Leaves leaving a harvester's outer combing cases can spread sideways before the gripping belts catch them. A small fixed wall behind each outer case should keep them in.

The case's back is a 6 mm steel plate, 160 mm wide, which leans 16° from upright, with its foot ahead of its top. Measure along the plate from its drive shaft, downward negative. The rear edge is straight from -652 to 102. The belts grip at about 400 mm above the ground, which is level with -555 on that edge, and their pulleys start some 140 mm behind it with new belts.

Moving fingers pass 7 mm outside the plate's outer face. Allow 100 N sideways at the wall's rear edge. Wet leaves, soil. 60 a year, left and right alike.

The wall continues the case's back plate, so I make it from the same 6 mm steel, S235, and weld it edge to edge. Both faces are then flush: leaves meet no step, and the fingers keep their 7 mm.

It is a laser-cut parallelogram, 95 mm high along the case's edge, from -605 to -510, which covers the height where the belts grip. It reaches 95 mm back and leaves about 45 mm to the pulleys with new belts.

Its upper and lower edges rise 25 mm over that reach, or about 15°. With the case leaning 16° they lie almost level in work. The two rear corners have an 8 mm radius, so leaves don't snag.

A push of 100 N at the rear edge bends the weld line with 9.5 N m, about 17 MPa. The blank is flat, so it serves left and right.

The part in FreeCAD (millimetres):

```python
"""Leaf guide."""

import FreeCAD as App
import Part
from FreeCAD import Vector

BRACKET = 6
LEAF_GUIDE = (95, -605, -510)


def make_leaf_guide():
    reach, low, high = LEAF_GUIDE
    outline = Part.makePolygon([
        Vector(0, low, 0),
        Vector(reach, low + 25, 0),
        Vector(reach, high + 25, 0),
        Vector(0, high, 0),
        Vector(0, low, 0),
    ])
    guide = Part.Face(outline).extrude(Vector(0, 0, BRACKET))
    corners = [e for e in guide.Edges
               if e.BoundBox.ZLength > BRACKET / 2 and e.CenterOfMass.x > reach / 2]
    return guide.makeFillet(8, corners)


result = make_leaf_guide()
Part.show(result)
```
